A toy car's air brake is worked by a small hand lever. This body holds the lever's valve and fixes it to the car.

- Datum: the lever's pivot, x along the car, y up.
- Two pegs hold it to the car at (−19, −20) and (1, −20): 7.67 mm, tapering 1° a side, entering 8.5 mm. The body is 10 mm thick, like the set's bars.
- The lever's rotor is 6.7 mm thick, reaches 10.7 mm from the pivot and has a 5.9 mm bore.
- Its stick, 4 mm wide and 5.4 mm deep, points up and swings 28° each way, where it must stop.
- An ABS port plate, 29.9 × 21.5 × 1.5 mm, centred at (0, −3.8), closes the side toward the car for good. A rubber pad pushes it outward with 16 N.
- 30 N at the lever's end, 42 mm up.
- Should join other bars end to end on the 10 mm grid.
- 30,000 a year.

I make it one ABS moulding: a box on a five-unit bar. The bar has holes for the two pegs, plus a socket in one end and a peg on the other for use in other builds.

The box is 32 mm wide and open toward the car, so the mould forms its inside with a straight core. A 1.5 mm outer wall and the 1.5 mm plate leave 7 mm for the rotor. The plate drops into a rebate and is welded to its 1 mm ledge, which only the stick's slot interrupts.

A 5.6 mm post carries the rotor. The plate is welded to its end too, so the post is held at both ends and the plate cannot bulge in the middle.

The slot's flanks lean at 28° and stop the stick along its side. With 30 N at 42 mm they take about 140 N at 9 mm from the pivot, measured along the leaning stick, some 11 MPa, which ABS bears.

The part in build123d (millimetres):

```python
"""Valve body. A box on a five-unit bar, open toward the car."""

from functools import cache
from math import cos, radians, tan
from build123d import *

PITCH = 10
HALF = PITCH / 2
DRAFT, FIT_DRAFT = 0.6, 1  # of walls, and of holes and pegs
HOLE = 7.6  # at the face; it narrows inward with the draft
MOUTH, MOUTH_DEPTH = 8.2, 0.9  # leaves a wall that the mould fills
PEG_GRIP = 0.07
PEG, PEG_LENGTH, PEG_BORE = HOLE + PEG_GRIP, 5, 4.8
LEAD_IN = 0.4
SOCKET_DEPTH = 6.5
FRAME_ROWS = 5
AXLE_Z = 31
RAIL_Z = AXLE_Z + (FRAME_ROWS - 1) * PITCH
VALVE_X = 164
VALVE_Z = RAIL_Z + 2 * PITCH
VALVE_WIDTH, VALVE_TOP, VALVE_BAR = 32, 8, 50
VALVE_PEGS = (145, 165)
VALVE_WALL, VALVE_SWING = 1.5, 28
VALVE_SIDE = 2
VALVE_LEDGE = 1
VALVE_POST, VALVE_POST_BORE = 5.6, 2.4
STICK = (4, 5.4)


def lean(depth, angle=DRAFT):
    return depth * tan(radians(angle))


def facing(origin, way):
    return Plane(origin, z_dir=way)


def outline(*points, on=Plane.XY):
    with BuildSketch(on) as sketch:
        with BuildLine():
            Polyline(*points, close=True)
        make_face()
    return sketch.sketch


def section(*points):
    """Half a section through a round piece, as (radius, z)."""
    return outline(*points, on=Plane.XZ)


def mirrored(*points):
    """The same for a piece that is alike above and below z = 0."""
    return section(*[(r, -z) for r, z in reversed(points) if z], *points)


def turned(profile):
    with BuildPart() as feature:
        revolve(profile, Axis.Z)
    return feature.part


def drafted(sketch, half):
    """A sketch on z = 0, raised to both sides with draft and with sharp corners."""
    with BuildSketch() as face:
        offset(sketch, -lean(half), kind=Kind.INTERSECTION)
    with BuildPart() as feature:
        loft([Pos(0, 0, -half) * face.sketch, sketch, Pos(0, 0, half) * face.sketch], ruled=True)
    return feature.part


def taper(diameter, start, end, angle=DRAFT):
    """A round pin or bore on the z axis that narrows from start to end."""
    return turned(section((0, start), (diameter / 2, start), (diameter / 2 - lean(abs(end - start), angle), end), (0, end)))


def hole_wall(depth):
    """The wall of a kit hole from its face inward, as (radius, depth)."""
    step = MOUTH_DEPTH + 0.2
    return [(MOUTH / 2 + lean(MOUTH_DEPTH, 2 * FIT_DRAFT), 0), (MOUTH / 2, MOUTH_DEPTH), (HOLE / 2 - lean(step, FIT_DRAFT), step), (HOLE / 2 - lean(depth, FIT_DRAFT), depth)]


@cache
def hole(thickness=PITCH):
    return turned(mirrored(*[(r, thickness / 2 - depth) for r, depth in reversed(hole_wall(thickness / 2))], (0, thickness / 2)))


@cache
def socket(depth=SOCKET_DEPTH):
    """A blind kit hole below z = 0."""
    return turned(section((0, 0), *[(r, -down) for r, down in hole_wall(depth)], (0, -depth)))


def peg_wall(length):
    """The outside of a peg from its root to its chamfered tip, as (radius, height)."""
    tip = PEG / 2 - lean(length - LEAD_IN, FIT_DRAFT)
    return [(PEG / 2, 0), (tip, length - LEAD_IN), (tip - LEAD_IN, length)]


@cache
def peg():
    """A hollow peg that stands on z = 0."""
    root = PEG_BORE / 2 - lean(PEG_LENGTH, FIT_DRAFT)
    with BuildPart() as feature:
        revolve(section((0, -0.2), (PEG / 2, -0.2), *peg_wall(PEG_LENGTH), (PEG_BORE / 2, PEG_LENGTH), (root, 0.2), (0, 0.2)), Axis.Z)
    return feature.part


BAR_Y = RAIL_Z - VALVE_Z
BAR_END = VALVE_WIDTH / 2
VALVE_INSIDE = HALF - VALVE_WALL
ROOM_LOW, ROOM_HIGH = BAR_Y + HALF + 1.4, VALVE_TOP - VALVE_SIDE


def valve_window(grow, z):
    with BuildSketch(Plane.XY.offset(z)) as sketch:
        with Locations((0, (ROOM_LOW + ROOM_HIGH) / 2)):
            RectangleRounded(VALVE_WIDTH - 2 * VALVE_SIDE + 2 * grow, ROOM_HIGH - ROOM_LOW + 2 * grow, 1 + grow)
    return sketch.sketch


def valve_room():
    """The inside of the valve, with the rebate for its plate, the slot for its lever and the pockets of its bar."""
    flank = STICK[0] / 2 / cos(radians(VALVE_SWING))
    low, high = ROOM_HIGH - 1, VALVE_TOP + 1
    with BuildPart() as feature:
        extrude(valve_window(0, -HALF), HALF + VALVE_INSIDE, taper=DRAFT)
        extrude(valve_window(VALVE_LEDGE, -HALF), VALVE_WALL, taper=DRAFT)
        extrude(outline(*[(side * (flank + lean(y, VALVE_SWING) + 0.06), y) for side, y in ((-1, low), (1, low), (1, high), (-1, high))], on=Plane.XY.offset(-HALF)), HALF + VALVE_INSIDE - 0.3, taper=DRAFT)
        with BuildSketch(Plane.XY.offset(-HALF)):
            with Locations(*[(x + PITCH - VALVE_X, BAR_Y) for x in VALVE_PEGS]):
                RectangleRounded(7, 7, 1)
        extrude(amount=HALF + VALVE_INSIDE, taper=1)
    return feature.part


start = BAR_END - VALVE_BAR
with BuildPart() as piece:
    add(drafted(outline((start, BAR_Y - HALF), (BAR_END, BAR_Y - HALF), (BAR_END, VALVE_TOP), (-BAR_END, VALVE_TOP), (-BAR_END, BAR_Y + HALF), (start, BAR_Y + HALF)), HALF))
    with Locations(facing((BAR_END, BAR_Y, 0), (1, 0, 0))):
        add(peg())
    with Locations(facing((start, BAR_Y, 0), (-1, 0, 0))):
        add(socket(PITCH - 1), mode=Mode.SUBTRACT)
    with Locations(*[(x - VALVE_X, BAR_Y) for x in VALVE_PEGS]):
        add(hole(), mode=Mode.SUBTRACT)
    add(valve_room(), mode=Mode.SUBTRACT)
    add(taper(VALVE_POST, VALVE_INSIDE + 0.5, -VALVE_INSIDE))
    add(taper(VALVE_POST_BORE, -VALVE_INSIDE, VALVE_INSIDE), mode=Mode.SUBTRACT)

result = piece.part
```
